The tilt axis of a robot's wrist is driven through a spur stage. Needed: its pinion with its shaft, 2,000 a year. Zero is the front face of the block that holds the bearings; plus is forward, in mm.

- Wheel: 65 teeth, module 2, no shift, 83 mm centres, teeth from +3 to +19. The pinion has 18 teeth and runs in a bore of 43.
- Two ball bearings 20 × 42 × 12, from -13 to -1 and from -60 to -48, with a loose spacer between them. A 1.2 mm circlip holds the stack from behind.
- Lip seal for a 20 mm shaft, from -82 to -75, oil in front of it. It is pressed in after the shaft.
- Behind -84: coupling with 19 mm bore and a 6 × 6 × 18 key. The next shaft begins at -110.
- 30 Nm peak, up to 6,900 rpm, both ways.

Pinion and shaft are one piece: a separate 18-tooth gear on a 20 mm shaft would leave little metal over a key. Eighteen teeth need no shift, and their 40 mm tip circle clears the 43 mm bore.

The teeth hang in front of the bearings. At 30 Nm the tooth force is 1.77 kN, 18 mm ahead of the front bearing's middle. That bearing takes 1.77 × 65 / 47 = 2.4 kN, and bending in the 20 mm seat is about 41 MPa.

A 26 mm collar behind the teeth stops the front bearing; a groove at the rear takes the circlip. The seal's track is a little under 20 mm, so the bearings slip over it, and it starts with a ramp for the lip. The coupling's end is 19 mm, so key and coupling go on after the seal.

It is turned from 16MnCr5, hobbed and case-hardened. Journals and seal track are then ground.

CAD program (FreeCAD, mm):

```python
"""A5 pinion shaft. z runs forward along its axis; the front face of the bearing block, zero in the brief, lies at z = -355."""

import math
import FreeCAD as App
import Part
from FreeCAD import Vector

ARM_LENGTH = 1200
LEAD_IN = 0.6
SLIP = 0.03
TIGHT = 0.012
SNUG = 0.024

MODULE = 2
BACKLASH = 0.1
KEY_6 = (6, 6, 18, 3.5)
ARM_FRONT = 762
SHAFT_PINION_TEETH = 18
BLOCK_REAR = ARM_FRONT - ARM_LENGTH
BLOCK_FRONT = -355
PINION_REAR, PINION_TRACK, PINION_CLIP = BLOCK_REAR - 25, BLOCK_REAR - 0.8, BLOCK_FRONT - 60  # key and coupling lie behind the block, and go on after the seal
GEAR_REAR, GEAR_FRONT = -353, -335
GEAR_TIP = MODULE * (SHAFT_PINION_TEETH + 2)


def polar(radius, angle):
    return Vector(radius * math.cos(math.radians(angle)), radius * math.sin(math.radians(angle)), GEAR_REAR)


def half_section():
    """The face that the turned piece is revolved from."""
    key_r, track_r, bearing_r = (19 - SLIP) / 2, (20 - SLIP) / 2, (20 + TIGHT) / 2
    collar_r, clip_r, tip_r = 26 / 2, 19 / 2, GEAR_TIP / 2
    points = [
        (0, PINION_REAR),
        (key_r - LEAD_IN, PINION_REAR),
        (key_r, PINION_REAR + LEAD_IN),
        (key_r, PINION_TRACK),
        (track_r, PINION_TRACK + 1.4),
        (track_r, PINION_CLIP - 1.3),
        (clip_r, PINION_CLIP - 1.3),
        (clip_r, PINION_CLIP),
        (bearing_r, PINION_CLIP),
        (bearing_r, BLOCK_FRONT - 1),
        (collar_r - LEAD_IN, BLOCK_FRONT - 1),
        (collar_r, BLOCK_FRONT - 1 + LEAD_IN),
        (collar_r, GEAR_REAR),
        (tip_r - LEAD_IN, GEAR_REAR),
        (tip_r, GEAR_REAR + LEAD_IN),
        (tip_r, GEAR_FRONT - LEAD_IN),
        (tip_r - LEAD_IN, GEAR_FRONT),
        (0, GEAR_FRONT),
        (0, PINION_REAR),
    ]
    # drawn towards +y, where the seam falls in a tooth gap
    return Part.Face(Part.makePolygon([Vector(0, r, z) for r, z in points]))


def gear_outline():
    """Involute teeth of 20 degrees, one of them on +x."""
    r, angle = MODULE * SHAFT_PINION_TEETH / 2, math.radians(20)
    base, root, tip = r * math.cos(angle), GEAR_TIP / 2 - 2.25 * MODULE, GEAR_TIP / 2
    thick = MODULE * math.pi / 2 - BACKLASH

    def flank(radius, side, turn):
        pressure = math.acos(min(1, base / max(radius, base)))
        return polar(radius, turn + side * math.degrees(thick / 2 / r + math.tan(angle) - angle - math.tan(pressure) + pressure))

    middle = 0.6 * base + 0.4 * tip
    pitch = 360 / SHAFT_PINION_TEETH
    edges = []
    for k in range(SHAFT_PINION_TEETH):
        turn = k * pitch
        edges += [
            Part.LineSegment(flank(root, -1, turn), flank(base, -1, turn)).toShape(),
            Part.Arc(*(flank(radius, -1, turn) for radius in (base, middle, tip))).toShape(),
            Part.LineSegment(flank(tip, -1, turn), flank(tip, 1, turn)).toShape(),
            Part.Arc(*(flank(radius, 1, turn) for radius in (tip, middle, base))).toShape(),
            Part.LineSegment(flank(base, 1, turn), flank(root, 1, turn)).toShape(),
            Part.LineSegment(flank(root, 1, turn), flank(root, -1, turn + pitch)).toShape(),
        ]
    return Part.Face(Part.Wire(edges))


def tooth_gaps():
    width = GEAR_FRONT - GEAR_REAR
    toothed = gear_outline().extrude(Vector(0, 0, width))
    return Part.makeCylinder(GEAR_TIP / 2 + 1, width, Vector(0, 0, GEAR_REAR)).cut(toothed)


def key_seat(size, d, z):
    """The round-ended pocket of a DIN 6885 A key in a shaft of diameter d, on its +x side, with its middle at z."""
    x = d / 2 - size[3]
    r = (size[0] - SNUG) / 2
    end = size[2] / 2
    straight = end - r
    slot = Part.Wire([
        Part.LineSegment(Vector(x, r, z - straight), Vector(x, r, z + straight)).toShape(),
        Part.Arc(Vector(x, r, z + straight), Vector(x, 0, z + end), Vector(x, -r, z + straight)).toShape(),
        Part.LineSegment(Vector(x, -r, z + straight), Vector(x, -r, z - straight)).toShape(),
        Part.Arc(Vector(x, -r, z - straight), Vector(x, 0, z - end), Vector(x, r, z - straight)).toShape(),
    ])
    return Part.Face(slot).extrude(Vector(size[1], 0, 0))


part = half_section().revolve(Vector(0, 0, 0), Vector(0, 0, 1), 360)
part = part.cut(tooth_gaps())
part = part.cut(key_seat(KEY_6, 19, PINION_REAR + 12))

result = part.removeSplitter()
Part.show(result)
```
